Three fingers of a prosthetic hand need a soft tip over their end bone, 300 a year in all. Measure from the end joint's axis, with the pad side down. The bone is 10 mm wide, has a round back 11.75 mm above the axis and is 21 mm long; a round cap of 9 mm, centred 6.75 mm above the axis, carries on to 26.9 mm. Under the bone, 14.6 mm out, a film sensor of 6 × 5 mm faces down, 1 mm above the axis, and must feel 0 to 5 N. At the joint the bone is a fork that reaches 3.8 mm below the axis. On one of its cheeks, 2.9 mm above the axis, an angle sensor of 3 × 2.4 mm stands out by 0.8 mm, and a flat lead 0.6 mm thick passes it on the way to the film sensor. A hard plate will cover the back from 5 to 20 mm out. The joint bends 75 degrees with a lasting torque of only 0.11 N m, of which the skin may take a third. The tip may be 18 mm wide and reach 33 mm out. It touches food, water and rough objects.

The joint has little torque to spare, so the tip is very soft silicone of 10 Shore A. It is pressed in a split mould and stretched off its core; one mould serves all three fingers.

Outside it tapers from about 16 mm wide at the joint to 13.6 mm before the domed end, 29 mm from the axis. Inside it follows the bone, so it can't turn on it. Under the sensor lie nearly 4 mm of silicone, which let the pad yield round an object and pass its force on; beyond the hard cap there are some 2.3 mm.

The tip ends in the joint's fold, where it meets the next skin in a crease some 0.5 mm wide and 0.5 mm deep that hides the seam. The back is open for the plate, with 0.15 mm of gap, and a groove along one flank takes the lead and the angle sensor.

From the joint outward the pad side is squarer than the back, with a fullness of 4, and the crease's floor follows it. With the back's fullness, 2.9 falling to 2.5, the wall would be too thin for rough objects in three places: 0.4 mm over the bone's lower front corners, 0.5 mm beside the front end of the groove, and 0.5 mm over the fork's lower corners, where the crease would leave only some 0.2 mm. A fullness of 4 leaves about 1 mm in all three, and some 0.6 mm under the crease.

The next skin's designer is asked to raise the fullness of its pad side from 2.9 to 4 too, over the last 5 mm before the joint's axis, and the floor of its crease there with it. Otherwise the tip would stand some 0.7 mm proud of that skin at the seam's corners.

The model, in build123d:

```python
"""Finger tip, drawn in its place on the bent finger.

The origin lies 2 mm above the knuckle's axle, with X along the first bone and Z toward its back.
The end joint's axis runs along Y through x = 63, z = -6; from there the tip points 53 degrees down.
"""

import math
from bisect import bisect
from collections import namedtuple
from itertools import accumulate
from build123d import *

BOND = 0.05
MODULE = 0.5
SHIFT = 0.25
WORM_D = 5.25
Gearmotor = namedtuple("Gearmotor", "length grams volts ratio speed rated peak amps")
GEARMOTORS = {6: Gearmotor(19, 2.8, 6, 136, 3000, 0.017, 0.05, 0.7), 8: Gearmotor(24, 6, 6, 102, 1760, 0.03, 0.085, 0.7),
              10: Gearmotor(31, 12, 12, 94, 2040, 0.065, 0.2, 0.9), 12: Gearmotor(32, 18, 12, 72, 2500, 0.087, 0.272, 1.54)}
FINGER_TEETH, ROOT_TEETH, SWING_TEETH = 16, 24, 36
CENTRES = {z: (z * MODULE + WORM_D) / 2 + SHIFT * MODULE for z in (FINGER_TEETH, ROOT_TEETH, SWING_TEETH)}
WORM_Z = CENTRES[FINGER_TEETH]
KNUCKLE_DROP = CENTRES[ROOT_TEETH] - WORM_Z
WALL_END = 6.2
FORK_W = 10
CHEEK = 3.8
FORK_TOP = 10.25
FORK_BROW = 9.4
TONGUE_R = 3.4
SHOULDER = 6.5
ANGLE_SENSOR = (3, 2.4, 0.8)
ANGLE_SENSOR_Z = 2.9
LEAD_Z = -1.6
Digit = namedtuple("Digit", "first rise second fold drop motor shoulder bends rows dome plates")
FINGER = Digit(44, 0.2, 20, 4, KNUCKLE_DROP, 10, SHOULDER, (18, 35), [
    (-4, -8.4, 8.4, -5.4, 12.8, 2.9, 0), (7, -8.8, 8.8, -5.6, 15.9, 2.9, 0), (16, -8.8, 8.8, -5.8, 15.9, 2.9, 0), (26, -8.8, 8.8, -5.6, 15.9, 2.9, 0),
    (35, -8.6, 8.6, -4.8, 15.7, 2.9, 0), (40, -8.9, 8.9, -4.8, 15.5, 2.9, 0), (45, -8.2, 8.2, -4.5, 14.4, 2.9, 0), (52, -7.9, 7.9, -4.4, 13.5, 2.9, 0),
    (59, -7.8, 7.8, -4.5, 13.6, 2.9, 0), (64, -8, 8, -4.8, 14.4, 2.9, 0), (70, -7.7, 7.7, -3.6, 14.5, 2.9, 0), (78, -7.3, 7.3, -1.5, 14.5, 2.8, 0),
    (86.5, -6.8, 6.8, 0.6, 14.3, 2.5, 0)], 7, [(9, 35, 8.8), (2, 13, 7.5), (5, 20, 9)])
THUMB = Digit(46, 0.9, 24, 4, 0, 10, 8.5, (9, 31), [
    (-8, -14, 17, -29, 9, 2.1, -25), (0, -16.3, 19, -33.5, 12.8, 2.1, -25), (10, -18.8, 20.3, -35, 15.6, 2.1, -25), (20, -21, 21.3, -34.6, 16.5, 2.1, -25),
    (30, -22.6, 21.8, -32.8, 16, 2.15, -25), (38, -22, 20.8, -30, 15.2, 2.25, -22), (46, -17.8, 17.5, -25, 14.2, 2.4, -14), (54, -11.8, 12, -15, 13.7, 2.5, -5),
    (62, -8.6, 9, -6.6, 13.8, 2.6, 0), (70, -7.9, 8.6, -4.6, 14.5, 2.6, 0), (78, -7.8, 8.7, -3.4, 14.6, 2.5, 0), (86, -7.2, 8, -1.6, 14.5, 2.5, 0),
    (94, -6.2, 7, 1.2, 14.3, 2.4, 0)], 7, [  # the thumb's plates are outlines, seen from its back
    [(22, 8, 3), (32, 0.3, 12), (42.5, 0.3, 5), (42.5, 14, 4), (22, 14, 2)], [(-1.5, -1, 6), (23.5, -4.4, 5), (23.5, 13, 2), (-1.5, 13, 5)],
    [(-0.2, -5.9, 4), (21, -5.2, 14), (28.5, 1, 4), (28.5, 12), (-0.2, 12, 2)]])
THUMB_PLATE_Z = 7.5
END_TUBE, END_MOTOR = 21, 6  # the end bone's length and its motor, alike in all digits
CAP_D = 9
CAP_ROOM = 0.8
CAP_END = 0.9
CAP_R = 2.5
CAP_TIP = WALL_END + GEARMOTORS[END_MOTOR].length + CAP_ROOM + CAP_END
MOUND_DOME = 7
SKIN_BEND = 12  # length over which the skin turns at a joint
PLATE_GAP = 0.15
PLATE_CORNER = 4
CREASE_W, CREASE_DEPTH, CREASE_STEP, CREASE_LEAN = 0.8, 0.5, 2.6, 22
PAD_FROM, PAD_FULL = 64, 4  # from this x on, a finger's pad side is so full, which leaves a wall of about 1 over the end bone's corners
SENSOR, SENSOR_BACK, KEEL_Z = (6, 5, 0.5), 6.4, 1.5
CUT, KEEP = Mode.SUBTRACT, Mode.INTERSECT
SIDE = Plane.XZ  # a side view: its normal is -Y


def polar(r, degrees):
    return r * math.cos(math.radians(degrees)), r * math.sin(math.radians(degrees))


def outline(plane, *corners):
    """A face on the plane through corners (x, y) or (x, y, radius)."""
    with BuildSketch(plane) as sketch:
        with BuildLine():
            FilletPolyline(*[c[:2] for c in corners], radius=[c[2] if len(c) > 2 else 0 for c in corners], close=True)
        make_face()
    return sketch.sketch


def curved(plane, points, *corners):
    """A face on the plane inside a smooth curve, which closes on itself or over straight lines through the corners."""
    with BuildSketch(plane) as sketch:
        with BuildLine():
            Spline(*points, periodic=not corners)
            if corners:
                Polyline(points[-1], *corners, points[0])
        make_face()
    return sketch.sketch


def oblong(x0, x1, y0, y1, r=0):
    return (x0, y0, r), (x1, y0, r), (x1, y1, r), (x0, y1, r)


def prism(sketch, way, start, end):
    """The solid that the sketch sweeps from start to end along an axis."""
    return Solid.extrude(sketch.face().moved(Location(way.direction * start)), way.direction * (end - start))


def pull(sketch, way, start, end, mode=Mode.ADD):
    """Extrudes the sketch from start to end along an axis, in the part being built."""
    extrude(sketch.moved(Location(way.direction * start)), end - start, way.direction, mode=mode)


def flanks(sketch, width):
    """Thins the part being built to this width across Y, inside a side outline."""
    pull(sketch, Axis.Y, width / 2, 20, CUT)
    pull(sketch, Axis.Y, -20, -width / 2, CUT)


def spin(*corners, mode=Mode.ADD):
    """Revolves the section (r, z) in the part being built."""
    revolve(outline(Plane.XZ, *corners), Axis.Z, mode=mode)


def rod(at, way, d, length):
    return Solid.make_cylinder(d / 2, length, Plane(at, z_dir=way))


def between(rows, s, stations=None):
    """The row at s, on curves that pass through the rows and never overshoot them."""
    stations = stations or [r[0] for r in rows]
    k = min(max(bisect(stations, s) - 1, 0), len(rows) - 2)
    rate = lambda i, c: (rows[i + 1][c] - rows[i][c]) / (stations[i + 1] - stations[i])
    h = stations[k + 1] - stations[k]
    t, row = (s - stations[k]) / h, []
    for c in range(len(rows[0])):
        here = rate(k, c)
        p, q = (2 * here * r / (here + r) if here * r > 0 else 0 for r in (rate(max(k - 1, 0), c), rate(min(k + 1, len(rows) - 2), c)))
        row.append((1 + 2 * t) * (1 - t) ** 2 * rows[k][c] + t * (1 - t) ** 2 * h * p + t * t * (3 - 2 * t) * rows[k + 1][c] + t * t * (t - 1) * h * q)
    return row


def section(row, count=24):
    """Points round a row (x, y0, y1, z0, z1, shift of the widest line, fullness above, below at -y, below at +y, twist)."""
    x, y0, y1, z0, z1, shift, above, left, right, twist = row
    mid, (cos, sin), points = (z0 + z1) / 2 + shift, polar(1, twist), []
    for k in range(count):
        c, s = polar(1, 90 + k * 360 / count)
        n = above if s > 0 else left if c < 0 else right
        r = (abs(c) ** n + abs(s) ** n) ** (-1 / n)
        y, z = (y0 + y1) / 2 + r * c * (y1 - y0) / 2, mid + r * s * (z1 - mid if s > 0 else mid - z0)
        points.append((x, y * cos - z * sin, y * sin + z * cos))
    return points


def grown(rows, by):
    """The rows of a surface that lies so far outside these."""
    out = []
    for k, row in enumerate(rows):
        a, b = rows[max(k - 1, 0)], rows[min(k + 1, len(rows) - 1)]
        out.append((row[0], *(row[i] + by * (-1) ** i * min(math.hypot(1, (b[i] - a[i]) / (b[0] - a[0])), 1.8) for i in range(1, 5)), *row[5:]))
    return out


def dome(row, depth):
    """Rows that close an end over so much length."""
    x, y0, y1, z0, z1, shift, *full, twist = row
    y, z = (y0 + y1) / 2, (z0 + z1) / 2
    sizes = [polar(1, a) for a in (20, 40, 55, 70, 83)]
    return [(x + depth * s, y + (y0 - y) * c, y + (y1 - y) * c, z + (z0 - z) * c, z + (z1 - z) * c, shift * c, *(2 + (n - 2) * c for n in full), twist) for c, s in sizes]


def stations(rows, grow=0, foot=0, tip=0, step=3):
    """Rows at even steps over the surface; foot and tip are the lengths of domes beyond the first and the last row."""
    rows = grown(rows, grow)
    rows = (dome(rows[0], -foot - grow)[::-1] if foot else []) + rows + (dome(rows[-1], tip + grow) if tip else [])
    run = [0, *accumulate(math.hypot(b[0] - a[0], sum(abs(b[i] - a[i]) for i in range(1, 5)) / 4) for a, b in zip(rows, rows[1:]))]
    count = round(run[-1] / step)
    return [between(rows, run[-1] * k / count, run) for k in range(count + 1)]


def lofted(rows, place, count=24):
    """The smooth solid through the rows; place gives the frame in which each lies."""
    wires = [Wire([Edge.make_spline([Vector(p) for p in section(row, count)], periodic=True, parameters=list(range(count + 1)))]).moved(place(row[0])) for row in rows]
    return Solid.make_loft(wires)


def bent(joints, x):
    """The frame in which a digit's skin lies at x: it turns at each joint (x, z, angle, length of the bend)."""
    place = Location()
    for at, z, angle, length in joints:
        t = min(max((x - at) / length + 0.5, 0), 1)
        place = place * Pos(at, 0, z) * Rot(0, angle * t * t * (3 - 2 * t), 0) * Pos(-at, 0, -z)
    return place


ON_WORM = Plane((0, 0, 0), x_dir=(0, 0, -1), z_dir=(1, 0, 0)).location  # turns a worm's or a motor's Z onto X, with its X toward the wheel
ON_MOTOR = Pos(0, 0, WORM_Z) * ON_WORM  # the same, on the axis of an end bone's motor


def bones(digit):
    """In the first bone's frame: the frames of the three bones."""
    second = Pos(digit.first, 0, digit.rise) * Rot(0, digit.bends[0], 0)
    return Location(), second, second * Pos(digit.second, 0, 0) * Rot(0, digit.bends[1], 0)


def tube_r(motor):
    return max(motor + 2, FORK_W) / 2


def folds(digit):
    """Along the skin, where it turns over the middle and the end joint, and at what z."""
    along, down = polar(digit.fold, digit.bends[0])
    return digit.first - along, digit.first - along + digit.fold + digit.second, digit.rise + down


def skin_frame(digit, x):
    middle, end, z = folds(digit)
    return bent([(middle, z, digit.bends[0], 20 if digit is THUMB else SKIN_BEND), (end, z, digit.bends[1], SKIN_BEND)], x)


def skin_rows(digit):
    pad = lambda r: PAD_FULL if digit is FINGER and r[0] >= PAD_FROM else r[5]
    return [(*r[:5], 0, r[5], pad(r), pad(r), r[6]) for r in digit.rows]


def digit_body(digit, grow=0):
    rows = stations(skin_rows(digit), grow, MOUND_DOME if digit is THUMB else 0, digit.dome, 2.6)
    return lofted(rows, lambda x: skin_frame(digit, x), 24 if digit is THUMB else 16)


def sheath(radius, top, *side):
    """The room of a bone in its skin: a round back, seen along it, and this outline, seen from the side."""
    w = radius + BOND
    with BuildPart() as room:
        pull(outline(Plane.YZ, (-w, -9), (w, -9), (w, top + BOND, w - BOND), (-w, top + BOND, w - BOND)), Axis.X, -20, 60)
        pull(outline(SIDE, *side), Axis.Y, -10, 10, KEEP)
    return room.part


def fork_room(x, z, way, top):
    """The outline round a fork on the axis (x, z) that points this way, from its chin over to the motor's tube."""
    return [(x + way * a, z + b) for a, b in ((3.2, -CHEEK - 0.15), (WALL_END + 0.15, 0.6), (WALL_END + 0.15, FORK_BROW + 0.1), (3, FORK_TOP + 0.1), (-2.7, FORK_TOP + 0.1), (-5.9, top + 0.3))]


def bone_rooms(digit):
    """The rooms of the three bones, in the first one's frame."""
    r, end_r, low, x, z = tube_r(digit.motor), tube_r(END_MOTOR), -CHEEK - 0.15, digit.first, digit.rise
    top, start, root = z + WORM_Z + r, digit.shoulder - 0.2, -TONGUE_R - 0.15
    belly = [(start, root - digit.drop / 3), (start + 3, root), (start + 8, root + 1), (x - 6, root + 1), (x - 3, z + low)]
    with BuildPart() as first:
        add(sheath(r, top, *belly, *fork_room(x, z, 1, WORM_Z + r), (start, top + 0.3)))
        flanks(outline(SIDE, *oblong(0, x + 10, -9, top - 2 * r - BOND)), FORK_W + 2 * BOND)
    second = sheath(end_r, WORM_Z + end_r, *oblong(0, digit.second, low, FORK_TOP + BOND))
    with BuildPart() as third:
        add(sheath(end_r, WORM_Z + end_r, *fork_room(0, 0, -1, WORM_Z + end_r), (END_TUBE + 0.1, WORM_Z + end_r + 0.3), (END_TUBE + 0.1, KEEL_Z - SENSOR[2]), (7, KEEL_Z - SENSOR[2]), (2.8, low)))
        add(ON_MOTOR * cap_body(BOND))
    return [place * room for place, room in zip(bones(digit), (first.part, second, third.part))]


def cap_body(grow=0):
    """Z runs along the end bone."""
    with BuildPart() as body:
        spin((0, END_TUBE - 1), (CAP_D / 2 + grow, END_TUBE - 1), (CAP_D / 2 + grow, CAP_TIP + grow, CAP_R + grow), (0, CAP_TIP + grow))
    return body.part


def plate_window(digit, k, grow=0):
    """What the plate on the k-th bone takes out of the skin's back."""
    if digit is THUMB:
        return bones(digit)[k] * prism(offset(outline(Plane.XY, *digit.plates[k]), grow, mode=Mode.PRIVATE), Axis.Z, THUMB_PLATE_Z - grow, 20)
    x0, x1, z = digit.plates[k]
    r = min(PLATE_CORNER, (x1 - x0) / 2 - 0.5) + grow
    return bones(digit)[k] * prism(outline(SIDE, (x0 - grow, z - grow, r), (x1 + grow, z - grow, r), (x1 + grow, 19), (x0 - grow, 19)), Axis.Y, -12, 12)


def fold_frame(digit, x, lean):
    """The plane of a fold that crosses the pad side at x and leans back toward the knuckle."""
    return skin_frame(digit, x) * Pos(x, 0, between(skin_rows(digit), x)[3]) * Rot(0, -lean, 0)


def crease(digit, x, lean):
    """A groove across the pad side, which runs out toward the flanks."""
    _, y0, y1, z0, z1, _, _, full, *_ = between(skin_rows(digit), x)  # as full as the pad side
    half = (z1 - z0) / 2 / math.cos(math.radians(lean))
    floor = [(y, z) for _, y, z in section((0, y0 + CREASE_DEPTH / 2, y1 - CREASE_DEPTH / 2, CREASE_DEPTH, 2 * half, 0, full, full, full, 0), 16)[5:12]]
    floor = [(y0 - 0.6, half), *floor, (y1 + 0.6, half)]
    face = curved(Plane.YZ, floor, (y1 + 3, half), (y1 + 3, -3), (y0 - 3, -3), (y0 - 3, half))
    return fold_frame(digit, x, lean) * prism(face, Axis.X, -CREASE_W / 2, CREASE_W / 2)


def beyond_seam(digit, k):
    """The skins of a digit meet in the folds of its middle (k = 1) and its end joint (k = 2)."""
    x = folds(digit)[k - 1] + (-0.5 if digit is THUMB else 1 if k == 2 else CREASE_STEP / 2)
    lean = 0 if digit is THUMB else CREASE_LEAN * k / 2
    return fold_frame(digit, x, lean) * prism(outline(SIDE, (0, -12), (0, 9), (31 * math.tan(math.radians(1.6 * lean)), 40), (70, 40), (70, -50), (10, -50)), Axis.Y, -30, 30)


def before_seam_of(digit, k):
    with BuildPart() as rest:
        Box(300, 150, 150)
        add(beyond_seam(digit, k), mode=CUT)
    return rest.part


def lead_way(digit, k):
    """The groove for the digit's lead beside the k-th bone, and the room of the angle sensor on its fork."""
    low, high, sensor = LEAD_Z - 0.5, 0.8, ANGLE_SENSOR_Z + ANGLE_SENSOR[1] / 2 + 0.2
    x, z, pad = digit.first, digit.rise, END_TUBE - SENSOR_BACK
    side = [[(-5, z + low), (x + 2, z + low), (x + 2, z + sensor), (x - 4.5, z + sensor), (x - 8, z + high), (-5, z + high)], oblong(-1, digit.second + 1, low, 1.3),
            [(-2, low), (3, low), (8, 0.6), (pad + 1, 0.6), (pad + 1, 2), (5, 2), (2, sensor), (-2, sensor)]][k]
    return bones(digit)[k] * prism(outline(SIDE, *side), Axis.Y, -FORK_W / 2 - ANGLE_SENSOR[2] - 0.1, -4)


def wheel_room(digit, k):
    return bones(digit)[k] * rod((0, -2, 0), (0, 1, 0), (FINGER_TEETH + 2) * MODULE + 0.3, 4)


def tip_skin_tools(digit):
    outside = [before_seam_of(digit, 2), plate_window(digit, 2, PLATE_GAP)] + [crease(digit, folds(digit)[1] + 1.2, CREASE_LEAN)] * (digit is not THUMB)
    return digit_body(digit), outside, [*bone_rooms(digit)[1:], wheel_room(digit, 2), lead_way(digit, 2)]


def skin(body, outside, rooms):
    with BuildPart() as piece:
        add(body)
        for cutter in outside + rooms:
            add(cutter, mode=CUT)
        add(piece.solids().sort_by(SortBy.VOLUME)[-1], mode=Mode.REPLACE)
    return piece.part


result = skin(*tip_skin_tools(FINGER))
```
